The stator of a servo motor is a ring of twelve separately wound teeth, each a 50 mm stack of identical sheets. Design the sheet. Radii are from the shaft axis, along the tooth's centre line.

- The rotor is 32.5 mm across and needs a 0.5 mm air gap. It has eight poles of 0.41 mWb; the iron sees 400 Hz.
- The ring sits in a 62 mm aluminium bore and must stay tight with iron at 120 °C and housing at 100 °C. A 2.5 mm pin stands 1 mm into the bore.
- Each tooth takes 60 turns of 0.56 mm wire over 0.25 mm insulation.
- End caps have two 1.45 mm pegs at radius 28.6 mm, 4 mm either side of the centre line.

Neighbouring teeth must hold together before the ring is in its bore, and the sheets of a stack without added parts. That makes about 17 million sheets a year.

At 17 million a year the sheet is blanked in a progressive die, which also joins the stack. Two half-sheared pegs of 1.2 mm stand 0.2 mm proud and press into the next sheet. On every sheet, they would also lock each stack to the one before it. So the first sheet of each stack, one in 143, has two 1.18 mm holes right through instead of pegs, from a punch that the die brings in for that sheet alone; these still grip the pegs of the second sheet. The program builds both sheets, and its result is the pegged one. M270-35A, 0.35 mm thick, keeps eddy losses down at 400 Hz; 143 sheets make 50 mm.

The tooth is 4.8 mm wide. It carries 0.866 x 0.41 mWb through 4.8 x 50 mm, about 1.5 T. The yoke behind it is 4.2 mm deep. That leaves about 24 mm² beside each tooth for 60 turns, which need 60 x 0.61² = 22 mm² with their enamel. A 7 mm shoe spreads the flux at the 33.5 mm bore.

A round tongue of 0.8 mm radius sits 0.45 mm past one joint, so its neck is narrower than its head and locks in the next tooth's socket. The back lies on 62.09 mm: the bore gains about 0.04 mm on the iron when hot, and 0.05 mm of grip remains. A 2.6 mm notch takes the pin, and 1.5 mm holes the pegs.

The model, in CadQuery:

```python
"""Lamination."""

import math
import cadquery as cq

EDGE_BREAK = 0.3
STATOR_D = 62
TEETH = 12
SHEET_T = 0.35  # thin, for 400 Hz at full speed
SHRINK_FIT = 0.09  # ring gauged to 0.015 in an H6 bore: 0.014 is left at least, with the iron at 120 C and the housing at 100 C
BORE_D = 33.5
TOOTH_W = 4.8
YOKE_X = 26.8
SHOE_W = 7
SHOE_X = 17.2
SHOE_SLOPE = 30
SLOT_CORNER = 0.5
TONGUE_R = 0.8
TONGUE_AT = 29.4
TONGUE_OUT = 0.45  # its centre, past the joint: the neck behind it locks the segments together
TONGUE_PLAY = 0.02
NOTCH = (2.6, 1.2)  # width and depth, in the segment's back
INTERLOCK = (1.2, 0.2)  # half-sheared pegs, by which the die stacks the sheets
INTERLOCK_PRESS = 0.02
INTERLOCK_SPOTS = [(20, 0), (27.6, 0)]
PEG_SPOTS = [(28.6, -4), (28.6, 4)]
PEG_HOLE = 1.5


def tan(angle):
    return math.tan(math.radians(angle))


def polar(radius, angle):
    return radius * math.cos(math.radians(angle)), radius * math.sin(math.radians(angle))


def turned(point, angle):
    return polar(math.hypot(*point), math.degrees(math.atan2(point[1], point[0])) + angle)


HALF_PITCH = 180 / TEETH
SHOE_ROOT_X = SHOE_X + (SHOE_W - TOOTH_W) / 2 * tan(SHOE_SLOPE)


def slot_side(x, gap):
    """Half the width of a tooth's sector at x, less a gap from the middle of the slot."""
    return x * tan(HALF_PITCH) - gap / polar(1, HALF_PITCH)[0]


def both_sides(side):
    """A closed outline from its half at +y."""
    return [(x, -y) for x, y in side] + side[::-1]


tee = (
    cq.Workplane("XY")
    .polyline(both_sides([
        (SHOE_X / 2, SHOE_W / 2),
        (SHOE_X, SHOE_W / 2),
        (SHOE_ROOT_X, TOOTH_W / 2),
        (YOKE_X, TOOTH_W / 2),
        (YOKE_X, slot_side(YOKE_X, 0)),
        polar(STATOR_D, HALF_PITCH),
    ]))
    .close()
    .extrude(SHEET_T)
    .edges("|Z")
    .filter(lambda e: abs(abs(e.Center().y) - TOOTH_W / 2) < 1e-6)
    .fillet(SLOT_CORNER)
)
ring = (
    cq.Workplane("XY")
    .circle((STATOR_D + SHRINK_FIT) / 2)
    .circle(BORE_D / 2)
    .extrude(SHEET_T)
)
tongue = (
    cq.Workplane("XY")
    .pushPoints([turned((TONGUE_AT, TONGUE_OUT), HALF_PITCH)])
    .circle(TONGUE_R)
    .extrude(SHEET_T)
)
socket = (
    cq.Workplane("XY")
    .pushPoints([turned((TONGUE_AT, TONGUE_OUT), -HALF_PITCH)])
    .circle(TONGUE_R + TONGUE_PLAY)
    .extrude(SHEET_T)
)
notch = (
    cq.Workplane("XY")
    .center(STATOR_D / 2, 0)
    .rect(2 * NOTCH[1], NOTCH[0])
    .extrude(SHEET_T)
    .edges("|Z")
    .fillet(EDGE_BREAK)
)
peg_holes = cq.Workplane("XY").pushPoints(PEG_SPOTS).circle(PEG_HOLE / 2).extrude(SHEET_T)

interlocks = (
    cq.Workplane("XY")
    .pushPoints(INTERLOCK_SPOTS)
    .circle(INTERLOCK[0] / 2)
    .extrude(SHEET_T + INTERLOCK[1])
)
interlock_holes = (
    cq.Workplane("XY")
    .pushPoints(INTERLOCK_SPOTS)
    .circle((INTERLOCK[0] - INTERLOCK_PRESS) / 2)
    .extrude(INTERLOCK[1])
)

lamination = (
    tee.intersect(ring)
    .union(tongue)
    .cut(socket)
    .cut(notch)
    .cut(peg_holes)
    .union(interlocks)
    .cut(interlock_holes)
)

result = lamination
```
